- One of three soft supports between a measuring machine's granite table and its steel stand; it keeps floor vibration out of the granite.
- Below: a flat, round steel seat, 80 mm across, on a jack screw that takes up any difference in height.
- Above: the flat underside of the granite.
- Static load: up to 14.5 kN on the worst support. Of this, 8 kN comes and goes with the work.
- Safety steadies stand 1 mm under the granite, which must not settle onto them when work is loaded.
- Dry room, 16 to 26 °C, five years without attention.
- 900 a year.

The cushion has to be soft enough to isolate, yet settle by less than 1 mm as work comes and goes. Natural rubber suits a steady load in a dry room, because it creeps little.

A plain disc covers the whole 80 mm seat. That spreads 14.5 kN over 5,027 mm², or 2.9 MPa; a 50 mm disc would bear 7.4 MPa. At 10 mm thick, the loaded face is twice the free rim's area, so the rubber can't bulge far. How much it settles then depends on its hardness. At 60 Shore A the disc's compression modulus is about 25 MPa, and the changing 1.6 MPa settles it by some 0.64 mm. At 40 Shore A the modulus is about 12 MPa and the disc settles by over 1.3 mm, which would put the granite on its steadies. So the sheet must be 60 Shore A. The settling is still to be tested with the chosen sheet.

At that hardness the discs keep out only part of the floor's vibration. Each has a stiffness of about 12.6 kN/mm, so some 1,250 kg of granite and bridge bounces on the three at about 28 Hz. Vibration above about 40 Hz is reduced; slower vibration gets through, and near 28 Hz it grows. A softer sheet can't cure this: even one that settles by the full 1 mm, at 8 kN/mm, gives 22 Hz. Where the floor shakes below 40 Hz, the machine must stand on an isolated foundation.

Both neighbours are flat and the load holds the disc in place, so it needs no holes or lips. A steel-rule die cuts it from sheet.

The part in FreeCAD (millimetres):

```python
"""Support cushion."""

import FreeCAD as App
import Part
from FreeCAD import Vector

CUP_D = 80
CUSHION_T = 10


def make_support_cushion():
    return Part.makeCylinder(CUP_D / 2, CUSHION_T)


result = make_support_cushion()
Part.show(result)
```
